Each foot of a wall robot is a suction cup that tilts in a bracket under a lift. Twelve brackets a year.

Datum: the cup's axis, z from the wall, y along the tilt axis.
- The lift's tool plate, 22 x 64 mm, has its underside at z = 86 and M4 threads at y = ±27.
- The cup is 170 mm across and pivots at z = 35 on 6 mm shoulder screws with shoulders 8 mm long. A 4 mm rubber washer on each side should be squeezed by about a fifth.
- Tilt ends at 4 degrees each way, where two ribs on the cup's +y side, 25.3 mm apart and up to z = 58, meet the bracket.
- A motor on the cup reaches z = 79 when tilted.
- A small valve hangs on the outside at +y by two M3 screws, x = ±5.5, z = 71.
- A screwdriver must reach a screw at (4, −63) from above.
- Pull: up to 375 N. Wet.

A U-shaped strip does this job, cut flat and bent twice. I use 5052-H32. An inside radius of 6 mm at 4.76 mm thickness is a little tighter than the usual 1.5 thicknesses, so I would test a bend first; 6061-T6 would be likely to crack there.

The thickness also sets the washers: an 8 mm shoulder less 4.76 mm leaves 3.24 mm for 4 mm of rubber, a squeeze of 19%. The width is 22 mm, because at that width the leg at +y meets the ribs at 4 degrees. The underside of the top lies at 81.2 mm, clear of the tilted motor.

Under full pull each screw takes 187.5 N, about 64 mm inside a leg. With the legs free to move that would give some 180 MPa at the screw holes, close to yield. The cup between the legs props them apart and brings it to an estimated 105 MPa, still to be tested. A 6 mm hole in the top lets the screwdriver through, and the valve's M3 threads are cut in the leg. Drill and tap these two after bending: they end about 3 mm from the start of the bend, which would pull them out of round.

The model, in CadQuery:

```python
"""Foot bracket."""

import cadquery as cq

CLEAR = {3: 3.4, 4: 4.5, 5: 5.5, 6: 6.6, 22: 22.3}  # clearance holes, M3 to M6 to ISO 273; only M4 is used here
TIP_R = 2
TOOL_SCREW_Y = 27
BRACKET_T, BEND_R = 4.76, 6
BRACKET_W, BRACKET_TOP, BRACKET_LOW, ACCESS_D = 22, 86, 26, 6
PIVOT_H = 35
PIVOT_L = 8
PIVOT_HOLE = 6.2
VENT_SCREW_X, VENT_SCREW_H = 5.5, 71
CUP_D = 170
LEG_OUT = CUP_D / 2 + PIVOT_L
LEG_IN = LEG_OUT - BRACKET_T
FOOT_BOARD_HOLES = [(-27, 5), (27, 5)]
FOOT_BOARD_AT = cq.Location((0, 0, 0), (0, 0, 1), 29) * cq.Location((0, -62, 0))

FOOT_BOARD_BOSSES = [(FOOT_BOARD_AT * cq.Location((x, y, 0))).toTuple()[0][:2] for x, y in FOOT_BOARD_HOLES]


def make_foot_bracket():
    """Its top lies on z = 0. The cup props its legs apart, so that the lift's full pull bends it with about 105 MPa."""
    height = BRACKET_TOP - BRACKET_LOW
    inside = (
        cq.Workplane("XY")
        .box(2 * BRACKET_W, 2 * LEG_IN, BRACKET_TOP)
        .edges("|X")
        .fillet(BEND_R)
        .translate((0, 0, -BRACKET_T - BRACKET_TOP / 2))
    )
    pivot = (
        cq.Workplane("XZ")
        .center(0, PIVOT_H - BRACKET_TOP)
        .circle(PIVOT_HOLE / 2)
        .extrude(LEG_OUT, both=True)
    )
    vent_screws = (
        cq.Workplane("XZ", origin=(0, LEG_OUT, VENT_SCREW_H - BRACKET_TOP))
        .pushPoints([(-VENT_SCREW_X, 0), (VENT_SCREW_X, 0)])
        .circle(3 / 2)
        .extrude(BRACKET_T)
    )
    return (
        cq.Workplane("XY")
        .box(BRACKET_W, 2 * LEG_OUT, height)
        .translate((0, 0, -height / 2))
        .edges("|X and >Z")
        .fillet(BEND_R + BRACKET_T)
        .edges("|Y and <Z")
        .fillet(TIP_R)
        .cut(inside)
        .copyWorkplane(cq.Workplane("XY"))
        .pushPoints([(0, -TOOL_SCREW_Y), (0, TOOL_SCREW_Y)])
        .hole(CLEAR[4], BRACKET_T)
        .copyWorkplane(cq.Workplane("XY"))
        .pushPoints([FOOT_BOARD_BOSSES[0]])
        .hole(ACCESS_D, BRACKET_T)  # a screwdriver reaches the screw at (4, -63) through it
        .cut(pivot)
        .cut(vent_screws)
    )


result = make_foot_bracket()
```
